A servo motor of 27 kg hangs from this end bell, which also carries its front bearing.

Datum: mounting face and shaft axis; z rearward, x right and y up seen from the rear; mm.

- Machine: pilot 130, 3.5 high; four M10 socket screws on a 165 circle at 45°, fitted from behind.
- Shaft seal: 52 × 7, from z 3.5.
- Bearing: steel, 62 × 16, from z 15; 1,080 N radial, 440 N axial. A retainer, 82 across, presses its outer ring from behind with three M4 screws on a 71 circle, the first at the top.
- Housing: face at z 46, bore 140, 7.5 deep; M8 threads at (−41, 69), (69, 41), (41, −69), (−69, −41); 4 mm dowel at (−41, −69).
- Live coil ends: diameters 89 to 125, from z 15 rearward; keep 2.5 clear.
- Torque 39 N m; coolant spray, IP65; up to about 100 °C.
- Quantity: 1,500 a year.

The bearing seat decides the material. Over 80 K an aluminium seat would grow about 0.055 mm more than the 62 mm steel ring and let it creep. Cast iron grows nearly with the ring, so the bearing sits directly in the casting. Sand casting suits the deep room round the bearing hub, and the seats, pilot and spigot are turned.

The flange is 162 mm square and 14.5 mm thick. Behind it the neck is cut back at the corners, so that the M10 heads and their key have room; the seats under the heads are spot-faced. The M8 screws enter from the mounting face and sink into 14 mm counterbores, clear of the machine.

The hub ends 0.2 mm short of the bearing's rear face, so the retainer clamps the ring and not the hub. The coil room is bored to 131 mm, 3 mm clear of the copper's outside. A groove in the spigot takes the O-ring that seals the joint. Nine tapering grooves run along each side.

The model, in build123d:

```python
"""Front bell."""

import math
from build123d import *

LEAD, EDGE = 1, 0.5
SPIGOT_PLAY = 0.09
CLAMP_DRAW = 0.2
CLEAR = {3: 3.4, 4: 4.5, 6: 6.6, 8: 9}
PITCH = {3: 0.5, 4: 0.7, 6: 1, 8: 1.25}
TAP_DRILL = {3: 2.5, 4: 3.3, 6: 5, 8: 6.8}
DRILL_POINT = 140
SPIGOT_L = 7
CORD_GROOVE_W = 2.7
CORD_GROOVE_H = 1.5
CORD_BACK = 3
DOWEL_DEPTH = 6
DOWEL_SLIP_D = 4.1
FLANGE, FLANGE_R, FLANGE_T = 162, 29, 14.5
PILOT_D, PILOT_H, BOLT_CIRCLE, BOLT_HOLE = 130, 3.5, 165, 12
SPOT_FACE_D, SPOT_FACE_H = 18.5, 1.5  # for ISO 4762 M10 on an ISO 7092 washer
DISH_D, DISH_H = 100, 0.7
HOUSING_AT = 46
BODY = 158
TUBE_D = 152
GROOVES = 9
GROOVE_PITCH = 7.9
GROOVE_DEEPEST = 8
TOP = BODY / 2
GROOVE_XS = [(k - (GROOVES - 1) / 2) * GROOVE_PITCH for k in range(GROOVES)]
FRONT_SEAT_D, REAR_SEAT_D = 140, 131  # the housing's bores at its front and rear ends
NECK_DRAFT, POCKET_DRAFT, POCKET_R, CAST_EDGE_R = 2.5, 1, 9, 1.2
NECK_SIDE, NECK_GROOVE_AT, NECK_GROOVE_W, NECK_GROOVE_END_W, NECK_FLOOR_DRAFT, NECK_RAMP = 98, 16.5, 4, 3, 1.5, 9
CAVITY_D, CAVITY_AT, HUB_D, CAVITY_DRAFT, CAST_R = 126, 11, 82, 2, 4
COIL_ROOM_D, COIL_ROOM_AT = REAR_SEAT_D, 12  # bored, to stay 3 clear of the winding
TIE_X, TIE_Y, TIE_M, TIE_BORE_D, TIE_BORE_H = 41, 69, 8, 14, 15
TIES = [(-TIE_X, TIE_Y), (TIE_Y, TIE_X), (TIE_X, -TIE_Y), (-TIE_Y, -TIE_X)]
FRONT_DOWEL = (-TIE_X, -TIE_Y)
SEAL_D = 52
SEAL_W = 7
SEAL_AT = 3.5
SEAL_STOP_D, RELIEF_D = 44, 55
FRONT_D = 62
FRONT_W = 16
FRONT_BEARING_AT = 15
RETAINER_AT = FRONT_BEARING_AT + FRONT_W
HUB_AT = RETAINER_AT - CLAMP_DRAW  # the outer ring stands proud, so that the retainer squeezes it
RETAINER_CIRCLE = 71
RETAINER_M = 4
RETAINER_DEPTH = 11
STACK_AT = 55


def polar(r, angle):
    return r * math.cos(math.radians(angle)), r * math.sin(math.radians(angle))


def circle_of(d, count, start=0):
    return [polar(d / 2, start + 360 * k / count) for k in range(count)]


def slope(angle):
    return math.tan(math.radians(angle))


def outline(*corners):
    """Points (diameter, z) of a turned outline; a corner's third number is its chamfer."""
    points = []
    for k, (d, z, *cut) in enumerate(corners):
        if not cut:
            points.append((d, z))
            continue
        for to_d, to_z, *_ in (corners[k - 1], corners[(k + 1) % len(corners)]):
            share = cut[0] / math.hypot((to_d - d) / 2, to_z - z)
            points.append((d + (to_d - d) * share, z + (to_z - z) * share))
    return points


def section(points, rounded=(), radius=0):
    """The half section through these points (diameter, z), with the corners of those numbers rounded."""
    with BuildSketch(Plane.XZ) as sketch:
        Polygon(*[(d / 2, z) for d, z in points], align=None)
        if rounded:
            fillet([sketch.vertices().sort_by_distance((points[k][0] / 2, points[k][1], 0))[0] for k in rounded], radius)
    return sketch.sketch


def to_axis(points):
    """The half section between an outline and the axis."""
    return section([(0, points[0][1]), *points, (0, points[-1][1])])


def drill_depth(m, depth):
    """A tap drill runs two pitches past the thread."""
    return depth + 2 * PITCH[m]


def blind(d, depth, thread=None, point=DRILL_POINT):
    """The room of a drilled hole down from z = 0, with its point; thread is (diameter, depth)."""
    top = [(thread[0], 0), (thread[0], -thread[1]), (d, -thread[1])] if thread else [(d, 0)]
    with BuildPart() as room:
        revolve(section([(0, 0), *top, (d, -depth), (0, -depth - d / 2 / slope(point / 2))]), Axis.Z)
    return room.part


def tapped(m, depth):
    return blind(TAP_DRILL[m], drill_depth(m, depth), (m, depth))


def cord_groove(d, z):
    """The section of an O-ring groove about z, in a spigot for a bore of d."""
    root, half = d - 2 * CORD_GROOVE_H, CORD_GROOVE_W / 2
    return section([(root, z - half), (d, z - half), (d, z + half), (root, z + half)])


UP = (Align.CENTER, Align.CENTER, Align.MIN)
BOLTS = circle_of(BOLT_CIRCLE, 4, 45)
RETAINER_HOLES = circle_of(RETAINER_CIRCLE, 3, 90)
PILOT = outline((DISH_D, -PILOT_H), (PILOT_D, -PILOT_H, LEAD), (PILOT_D, 0))
SEAL_SEAT = outline((DISH_D, DISH_H - PILOT_H), (SEAL_D, DISH_H - PILOT_H, EDGE), (SEAL_D, SEAL_AT + SEAL_W), (SEAL_STOP_D, SEAL_AT + SEAL_W))[1:]
FRONT_SEAT = outline((HUB_D, HUB_AT), (FRONT_D, HUB_AT, EDGE), (FRONT_D, FRONT_BEARING_AT), (RELIEF_D, FRONT_BEARING_AT),
                     (RELIEF_D, FRONT_BEARING_AT - 1), (SEAL_STOP_D, FRONT_BEARING_AT - 1), (SEAL_STOP_D, SEAL_AT))[1:]
COIL_ROOM = outline((FRONT_SEAT_D, HOUSING_AT + SPIGOT_L), (COIL_ROOM_D, HOUSING_AT + SPIGOT_L, LEAD), (COIL_ROOM_D, COIL_ROOM_AT), (CAVITY_D - 2 * CAST_R, COIL_ROOM_AT))[1:]
FRONT_SPIGOT = outline((CAVITY_D, HOUSING_AT + SPIGOT_L), (FRONT_SEAT_D - SPIGOT_PLAY, HOUSING_AT + SPIGOT_L, EDGE), (FRONT_SEAT_D - SPIGOT_PLAY, HOUSING_AT))


def neck_grooves(back):
    """The room of one side's grooves in the front bell, open to station back: they taper toward the flange, between round-nosed fins."""
    nose_r = (GROOVE_PITCH - NECK_GROOVE_W) / 2
    nose_at, end_at = HOUSING_AT - EDGE - nose_r, NECK_GROOVE_AT + NECK_GROOVE_END_W / 2
    floor = lambda z: (TUBE_D + 2 * (HOUSING_AT - z) * slope(NECK_FLOOR_DRAFT), z)
    with BuildPart() as grooves:
        with BuildSketch(Plane.XZ.offset(CAVITY_D / 2)):
            with BuildLine():
                for x in GROOVE_XS:
                    left = Line((x - NECK_GROOVE_W / 2, nose_at), (x - NECK_GROOVE_END_W / 2, end_at))
                    end = TangentArc(left @ 1, (x + NECK_GROOVE_END_W / 2, end_at), tangent=left % 1)
                    right = Line(end @ 1, (x + NECK_GROOVE_W / 2, nose_at))
                    if x != GROOVE_XS[-1]:
                        TangentArc(right @ 1, right @ 1 + (2 * nose_r, 0), tangent=right % 1)
                mouth = right @ 1 + (right % 1) * (back + 1 - nose_at)
                Polyline(right @ 1, mouth, (-mouth.X, mouth.Y), (-(right @ 1).X, nose_at))
            make_face()
        extrude(amount=(FLANGE - CAVITY_D) / 2)
        revolve(to_axis([floor(0), floor(back + 2)]), Axis.Z, mode=Mode.SUBTRACT)
        split(bisect_by=Plane((0, GROOVE_DEEPEST - TOP, HOUSING_AT), z_dir=(0, -1, slope(NECK_RAMP))))
    return grooves.part


def bell_skin(front, back):
    """The cast outside of the front bell between two stations: flange, drafted neck, bolt pockets and grooves."""
    grow, pocket = -front * slope(NECK_DRAFT), FLANGE - NECK_SIDE
    grooves = neck_grooves(back)
    with BuildPart() as skin:
        with BuildSketch(Plane.XY.offset(front)):
            RectangleRounded(FLANGE + 2 * grow, FLANGE + 2 * grow, FLANGE_R + grow)
        extrude(amount=back - front, taper=NECK_DRAFT)
        with BuildSketch(Plane.XY.offset(FLANGE_T)):
            with GridLocations(FLANGE, FLANGE, 2, 2):
                RectangleRounded(pocket, pocket, POCKET_R)
        extrude(amount=back, taper=-POCKET_DRAFT, mode=Mode.SUBTRACT)
        floors = skin.edges().filter_by_position(Axis.Z, FLANGE_T - EDGE, FLANGE_T + EDGE)
        corners = [e for e in skin.edges().filter_by_position(Axis.Z, FLANGE_T + 1, back - 1) if math.hypot(e.center().X, e.center().Y) > BOLT_CIRCLE / 2 + POCKET_R - EDGE]
        fillet([*floors, *corners], CAST_EDGE_R)
        with PolarLocations(0, 4):
            add(grooves, mode=Mode.SUBTRACT)
    return skin.part


def bell_cavity(hub_top, back):
    """The section of the cast room round the bearing hub, which takes the front coil ends."""
    wall = lambda z: (CAVITY_D - 2 * (HOUSING_AT + SPIGOT_L - z) * slope(CAVITY_DRAFT), z)
    hub = lambda z: (HUB_D + 2 * (RETAINER_AT - z) * slope(CAVITY_DRAFT), z)
    return section([(0, back), wall(back), wall(CAVITY_AT), hub(CAVITY_AT), hub(hub_top), (0, hub_top)], (2, 3), CAST_R)


def dish(front):
    """The section of the shallow cast recess in the pilot."""
    floor = DISH_H - PILOT_H
    return to_axis([(DISH_D - 2 * DISH_H, floor), (DISH_D - 2 * DISH_H + 2 * (floor - front), front)])


skin, screw_hole, dowel_hole = bell_skin(0, HOUSING_AT), tapped(RETAINER_M, RETAINER_DEPTH), blind(DOWEL_SLIP_D, DOWEL_DEPTH + 1)
coil_room = section([*COIL_ROOM, (COIL_ROOM[-1][0], COIL_ROOM[0][1])])
with BuildPart() as bell:
    add(skin)
    revolve(to_axis(PILOT), Axis.Z)
    revolve(to_axis(FRONT_SPIGOT), Axis.Z)
    for room in (dish(-PILOT_H - 1), bell_cavity(HUB_AT, STACK_AT), coil_room, to_axis(SEAL_SEAT), to_axis(FRONT_SEAT), cord_groove(FRONT_SEAT_D, HOUSING_AT + CORD_BACK)):
        revolve(room, Axis.Z, mode=Mode.SUBTRACT)
    with Locations(*BOLTS):
        Hole(BOLT_HOLE / 2)
        with Locations((0, 0, FLANGE_T - SPOT_FACE_H)):
            Cylinder(SPOT_FACE_D / 2, FLANGE_T, align=UP, mode=Mode.SUBTRACT)
    with Locations(*TIES):
        Hole(CLEAR[TIE_M] / 2)
        Cylinder(TIE_BORE_D / 2, TIE_BORE_H, align=UP, mode=Mode.SUBTRACT)
    with Locations(*[(x, y, HUB_AT) for x, y in RETAINER_HOLES]):
        add(screw_hole, mode=Mode.SUBTRACT)
    with Locations((*FRONT_DOWEL, HOUSING_AT)):
        add(dowel_hole, mode=Mode.SUBTRACT)

result = bell.part
```
